An optical encoder sits on the back of a motor shield, among loose leads. Cover it so that no lead can touch the turning disc.

Datum: the shield's back face on the shaft axis, y up, depth rearwards. The encoder module is 26.7 wide, reaches up to y 23.3 and is 10.2 deep; its screw heads reach 12.3. The disc is 25.4 across, and the shaft ends at depth 12. A plug 13.5 wide and 4.8 thick, centred at depth 3, enters the module from above at y 23.3 and is fitted first. The shield has M3 threads at (±19.5, 0). Keep clear of two grommets: 16 across at (−29.6, 10.8) and 12 across at (29.6, 10.8).

There is no load beyond the leads' pressure. The yearly quantity is 400, too few for a mould.

Without a mould, printing in PA12 powder suits a thin box with ears and a notch. The walls are 1.6.

The inside is a half round under a rectangle. It fits the module with 0.35 of play, so the module guides the cover on; the screws, with 0.2 of play all round in their 3.4 holes, then locate it. It clears the disc by 1 mm. It is 13.5 deep, which leaves 1.2 over the screw heads and 1.5 over the shaft's end. A 0.5 bevel round the mouth leads it on.

Two ears, 8 wide and 2.5 thick, meet the M3 threads and end short of both grommets. The notch at the top is 14.2 wide and 5.75 deep, so the plug fills it and leaves no way in for a lead.

CAD program (build123d, mm):

```python
"""Encoder cover. z = 0 lies on the shield's back face; the motor's axis is the origin. y is up, and depth runs towards -z."""

import math
from build123d import *

LEAD_IN = 0.5  # bevel round the mouth
CLEAR = {3: 3.4, 4: 4.5, 5: 5.5}
HEAD_W = 26.7
HEAD_TO = 23.3
CAP_WALL, CAP_DEPTH, CAP_PLAY = 1.6, 13.5, 0.35  # the cover's wall, its depth inside, and its play round the module
CAP_SCREWS = [(-19.5, 0), (19.5, 0)]
CAP_EAR_W = 8
CAP_EAR_T = 2.5
HEAD_PINS_AT, HEAD_PLUG = 3, (13.5, 12, 4.8)
DOWN = (Align.CENTER, Align.CENTER, Align.MAX)

def outline(wall):
    r = HEAD_W / 2 + CAP_PLAY + wall
    with BuildSketch(mode=Mode.PRIVATE) as shape:
        Circle(r)
        Rectangle(2 * r, HEAD_TO + CAP_PLAY + wall, align=(Align.CENTER, Align.MIN))
        if wall > LEAD_IN:
            fillet(shape.vertices().group_by(Axis.Y)[-1], wall)
    return shape.sketch

with BuildPart() as cap:
    extrude(outline(CAP_WALL), amount=CAP_DEPTH + CAP_WALL, dir=(0, 0, -1))
    fillet(cap.faces().sort_by(Axis.Z)[0].edges(), CAP_WALL / 2)
    with BuildSketch():
        SlotCenterToCenter(math.dist(*CAP_SCREWS), CAP_EAR_W)
        with Locations(*CAP_SCREWS):
            Circle(CLEAR[3] / 2, mode=Mode.SUBTRACT)
    extrude(amount=-CAP_EAR_T)
    extrude(outline(0), amount=CAP_DEPTH, dir=(0, 0, -1), mode=Mode.SUBTRACT)
    loft([outline(LEAD_IN), Pos(Z=-LEAD_IN) * outline(0)], mode=Mode.SUBTRACT)
    with Locations((0, HEAD_TO)):  # the plug fills this notch
        Box(HEAD_PLUG[0] + 2 * CAP_PLAY, 4 * CAP_WALL, HEAD_PINS_AT + HEAD_PLUG[2] / 2 + CAP_PLAY, align=DOWN, mode=Mode.SUBTRACT)

result = cap.part
```
